A gas cylinder helps a robot lift its arm, and this eye ties the cylinder's rear end to a cross pin, pulling with up to 45 kN while it swings through some 18°. It holds a spherical bearing, 62 mm outside and 28 mm wide, centred on the cylinder's axis; beside the bearing the pin is 45 mm thick on one side and a 46 mm collar follows on the other, and fixed faces stand 40 mm to either side of the centre. The cylinder's steel tube, 70 mm outside and 10 mm thick, begins 42 mm from the pin's axis and is joined for good. The bearing must take grease from above, and 400 are made a year.

The tube is welded on, so the eye is S355, like the tube. It is turned from bar, and one flat is milled 42 mm from the pin's axis for the tube to stand on.

That flat sets the outside. To leave 5 mm above and below the 70 mm tube for the fillet weld, it must be 80 mm high, which takes a 116 mm round. The width is 76 mm: 3 mm for the weld at each side of the tube, and 2 mm clear of each fixed face. Even a throat of 2.1 mm sees just under 100 MPa at 45 kN.

The bearing is pressed in from one side, 0.06 mm tight, against a shoulder. Past that shoulder the bore is 54 mm, which clears the 45 mm pin. Between bearing and flat, 11 mm of steel remains.

The shoulder stands 11 mm from the centre, which makes the bearing's bore 49 mm deep. The bearing, a GE40, is 28 mm wide over its inner ring but only 22 mm over its outer ring, so against a shoulder at 14 mm the eye would sit 3 mm to one side and run 1 mm into the fixed face there.

On top, an M10 x 1 thread takes a grease nipple, and a 4 mm way leads down to the bearing.

CAD program (FreeCAD, mm):

```python
"""Balancer eye. From the middle of the pin's axis, x points along the tube, y up and z along the pin."""

import FreeCAD as App
import Part
from FreeCAD import Vector

LEAD = 0.8  # lead-in chamfer of seats and spigots


def turned(profile):
    """Revolves a closed profile of (diameter, height) about the z axis."""
    points = [Vector(d / 2, 0, z) for d, z in profile]
    face = Part.Face(Part.makePolygon(points + points[:1]))
    return face.revolve(Vector(0, 0, 0), Vector(0, 0, 1), 360)


def steps(z, *lands, edge=LEAD):
    """The outside of a turned piece: from z, each land's (diameter, end), chamfered at both ends."""
    points = []
    for d, end in lands:
        points, z = points + [(d, z), (d, end)], end
    (d0, z0), (d1, z1) = points[0], points[-1]
    return [(d0 - 2 * edge, z0), (d0, z0 + abs(edge)), *points[1:-1], (d1, z1 - abs(edge)), (d1 - 2 * edge, z1)]


def bores(z, *lands, edge=LEAD):
    """The inside of a turned piece, with a lead-in at both mouths."""
    return steps(z, *lands, edge=-edge)


def hole(seat, d, depth):
    """A hole that goes down along -y from its seat; the tool starts 1 mm above it."""
    return Part.makeCylinder(d / 2, depth + 1, seat + Vector(0, 1, 0), Vector(0, -1, 0))


PIN_D = 40
PRESS = 0.03
HEAD_X = (521, 581)
TUBE_X = (42, HEAD_X[0] + 12)  # where the tube begins and ends, from the pin's axis
PLAIN_BEARING = (PIN_D, 62, 28)  # GE40; the width is its inner ring's
OUTER_RING_W = 22  # the ring that meets the shoulder
OUTSIDE = steps(-38, (116, 38), edge=2)
INSIDE = bores(-38, (54, -OUTER_RING_W / 2), (PLAIN_BEARING[1] - 2 * PRESS, 38))
NIPPLE_THREAD, NIPPLE_SEAT = (10, 1, 6), Vector(0, OUTSIDE[1][0] / 2, 0)

eye = turned(OUTSIDE + INSIDE[::-1])
eye = eye.cut(Part.makeBox(70 - TUBE_X[0], 100, 100, Vector(TUBE_X[0], -50, -50)))

# grease nipple: the thread, then its drilled hole
d, pitch = NIPPLE_THREAD[:2]
eye = eye.cut(hole(NIPPLE_SEAT, d, 9))
eye = eye.cut(hole(NIPPLE_SEAT, d - pitch, 9 + 2 * pitch))
# grease way
eye = eye.cut(hole(NIPPLE_SEAT, 4, 28))

result = eye
Part.show(result)
```
